Holds a toy's eye or nose in its plush face for good. Three go into each toy, 300,000 a year. Datum: the back of the cloth.
- The stem is plastic, 5.5 mm thick, through a 5.7 mm hole in the cloth. Its barb is 6.5 mm wide, with a square shoulder 6.5 mm behind the cloth; beyond that the stem tapers to 5.1 mm and ends at 9 mm.
- Pushed on by hand from behind, once, and never taken off.
- Must hold a pull of 90 N on the eye without letting go of the barb or slipping through the cloth.
- Should not creep about on the cloth, which is plush backing or felt.
- Free room behind the cloth: 20 mm across and 9 mm deep.

A flat toothed ring would be simpler, but it holds by scratching the stem. I want a positive catch, so the hub is slit into six fingers with hooks that close behind the barb's shoulder.

The opening between the hooks is 5.65 mm. The 6.5 mm barb lifts each finger by 0.43 mm, 4.5 mm from its root. The fingers are 0.9 mm thick but curved, so their inner edges lie 0.62 mm from the neutral axis, and the root strains by 3 × 0.62 × 0.43 / 4.5², or about 4%. Conditioned PA6 takes some 6% once without harm, but dry PA6 only about 4%, so the washers must be conditioned before they are pushed on. A ramp ahead of the hooks spreads them as the barb comes through.

Six hooks share the 90 N on some 5 mm², or 17 MPa. Their ends are square, so a pull does not wedge them open.

The flange is 16 mm wide, nearly three times the hole in the cloth, and 1.5 mm thick. A sharp ring 0.4 mm high on its face bites into the cloth and keeps it in place.

CAD program (build123d, mm):

```python
"""Lock washer. Its hub is slit into fingers, whose hooked ends close behind the stem's barb. A sharp ridge on its face bites into the cloth."""

import math
from build123d import *

STEM_D = 5.5
BARB = 0.5
WASHER_D = 16
WASHER_L = 6.5
FINGERS, FINGER_T, FINGER_SLIT, HOOK_LAND, HOOK_RAMP = 6, 0.9, 1.1, 0.5, 1.2    # of the lock washer
PASSAGE_D, THROAT_D = STEM_D + 2 * BARB + 0.25, STEM_D + 0.15   # its bore, and between its hooks
BACKING_D = 14
WALL = 1.5
DRAFT = 1
FINE_DRAFT = 0.5
LEAD = 0.3
CUT = Mode.SUBTRACT


def level(z):
    return Plane.XY.offset(z)


def cone(wide, narrow, root, tip, place):
    seat = Plane((*place, root), x_dir=(1, 0, 0), z_dir=(0, 0, tip - root))
    return Solid.make_cone(wide / 2, narrow / 2, abs(tip - root), seat) if wide != narrow else Solid.make_cylinder(wide / 2, abs(tip - root), seat)


def boss(d, root, tip, *places, draft=FINE_DRAFT, lead=0):
    """Round bosses along z, d wide at the root and drafted toward the tip, which may have a lead-in."""
    end = d - 2 * abs(tip - root) * math.tan(math.radians(draft))
    for place in places or [(0, 0)]:
        stud = cone(d, end, root, tip, place)
        add(stud.chamfer(lead, None, stud.edges().filter_by(GeomType.CIRCLE).sort_by(Axis.Z, reverse=tip > root)[:1]) if lead else stud)


def bore(d, mouth, floor, *places, draft=0, lead=0):
    """Holes along z, d wide at the mouth, which may have a lead-in."""
    end = d - 2 * abs(floor - mouth) * math.tan(math.radians(draft))
    for place in places or [(0, 0)]:
        add(cone(d, end, mouth, floor, place), mode=CUT)
        if lead:
            add(cone(d + 2 * lead, d - lead, mouth, mouth + math.copysign(1.5 * lead, floor - mouth), place), mode=CUT)


def rib(width, length, root, tip, *places, corner=0, mode=Mode.ADD):
    """Rectangular ribs or pockets along z, drafted toward the tip."""
    with BuildSketch(level(root)) as section:
        with Locations(*places):
            RectangleRounded(width, length, corner) if corner else Rectangle(width, length)
    extrude(section.sketch, amount=tip - root, dir=(0, 0, 1), taper=DRAFT, mode=mode)


def block(*sizes, corner=0):
    """A rib on its own, to cut a notch with."""
    with BuildPart() as notch:
        rib(*sizes, corner=corner)
    return notch.part


def washer_passage():
    """The stem's barb runs freely down it, as far as the ramp of the hooks."""
    wide, land = PASSAGE_D / 2, HOOK_LAND - WASHER_L
    narrow = wide + (land + HOOK_RAMP + LEAD) * math.tan(math.radians(FINE_DRAFT))
    with BuildPart() as passage:
        with BuildSketch(Plane.XZ):
            Polygon((0, land), (THROAT_D / 2, land), (narrow, land + HOOK_RAMP), (wide, -LEAD), (wide + LEAD, 0), (0, 0), align=None)
        revolve()
    return passage.part


ridge = BACKING_D / 2 - 1.5
slit, passage = block(FINGER_SLIT, WASHER_D, -WASHER_L, -WALL, (0, 0)), washer_passage()
with BuildPart() as washer:
    boss(PASSAGE_D + 2 * FINGER_T, -WALL, -WASHER_L)
    with PolarLocations(0, FINGERS // 2, angular_range=180):
        add(slit, mode=CUT)
    boss(WASHER_D, 0, -WALL)
    with BuildSketch(Plane.XZ):
        Polygon((ridge - 0.5, 0), (ridge + 0.5, 0), (ridge + 0.1, 0.4), (ridge - 0.1, 0.4), align=None)
    revolve()
    add(passage, mode=CUT)
    bore(THROAT_D, HOOK_LAND - WASHER_L, -WASHER_L)

result = washer.part
```
